- Covers the connector box on the back of a robot's cast-iron base, and carries a small circuit board on its underside.
- Datum: the robot's swivel axis, y to the rear. The box's milled rim is 13 wide. Its outer edge is about 159 wide from y 144 to 202, then 223 wide to y 286, with rounded corners.
- The board is 150 × 54, centred at (0, 243). It has M3 spacers at its corners, 5 in from each edge, and hangs 8 below. Seven leads plug into it, and its battery keeps the encoders' turn counts while the robot is off.
- The box also holds the robot's 400 V sockets and leads. Its casting is earthed.
- It comes off whenever the harness or the board's battery needs attention.
- Crews put tools and cases on it.
- 150 a year; indoors, dusty vans.

This is a flat cover that must take a dropped case and come off easily. A 3 mm S235 plate does that without ribs or bends, laser-cut, tumbled to break its edges, and powder coated. But a coating all over would cut the lid off from earth, and it lies over 400 V leads. So a ring 11 mm across is masked bare on its top, round the hole at (50, 150), and the screw's zinc-plated head earths the lid through its thread in the casting. The base's designer is asked to keep that thread free of paint. The other five heads sit on paint, so this screw must go back in whenever the lid goes back on.

The outline follows the rim about 0.4 mm inside the casting's nominal edge. A sand casting of this size can be about 1 mm small on a side, and the lid then overhangs by about 0.6 mm; its broken edges make that harmless. It is 158 wide at the neck and 222 at the back.

Six M5 button-head screws sit 6 mm in from the lid's edge, near the middle of the 13 mm rim. Their 9.5 mm heads still lie fully on the plate. The holes are at (±50, 150), (±105, 240) and (±60, 280).

Four Ø3.4 holes at (±70, 221) and (±70, 265) take the board's spacers. The board thus lifts out with the lid. Its battery is changed beside the box, with the leads plugged in, the encoders' 5 V on and the 400 V locked off. As laid, the leads are too short for that: the encoders' six run only about 150 mm from their clamp, which sits about 140 mm below the rim, and the lid turned over beside the box needs up to about 335 mm. The harness's designer is asked to make all seven 300 mm longer, with the slack looped in the box. If the board is unplugged for the bench, the encoders lose their turn counts, and all six axes must be zeroed again.

The part in CadQuery (millimetres):

```python
"""Box lid."""

import cadquery as cq

BOX_HALF = 115
BOX_NECK = 83
BOX_Y = (140, 198, 290)  # at the casting's foot: where its neck rises, where it widens, its back; up at the rim, draft has taken 3.6 off each side
INSET = 4
LID_T = 3
# Powder coated, but for a ring 11 across on top, round the first lid screw's hole: that screw earths the lid
LID_SCREWS = ((50, 150), (-50, 150), (105, 240), (-105, 240), (60, 280), (-60, 280))
LID_SCREW_CLEAR = 5.5  # M5
BOARD = (150, 54)
BOARD_MIDDLE = (0, 243)
SPACER_SCREW_CLEAR = 3.4  # M3

half, neck = BOX_HALF - INSET, BOX_NECK - INSET
front, shoulder, back = BOX_Y[0] + INSET, BOX_Y[1] + INSET, BOX_Y[2] - INSET

lid = (
    cq.Workplane("XY")
    .polyline([
        (neck, front), (neck, shoulder), (half, shoulder), (half, back),
        (-half, back), (-half, shoulder), (-neck, shoulder), (-neck, front),
    ])
    .close()
    .extrude(LID_T)
)
lid = lid.edges("|Z").filter(lambda e: e.Center().y < front + 1).fillet(14)
lid = lid.edges("|Z").filter(lambda e: e.Center().y > shoulder - 1).fillet(12)

result = (
    lid.faces(">Z").workplane(origin=(0, 0, LID_T))
    .pushPoints(LID_SCREWS)
    .hole(LID_SCREW_CLEAR)
    .faces(">Z").workplane(origin=(*BOARD_MIDDLE, LID_T))
    .rarray(BOARD[0] - 10, BOARD[1] - 10, 2, 2)
    .hole(SPACER_SCREW_CLEAR)
)
```
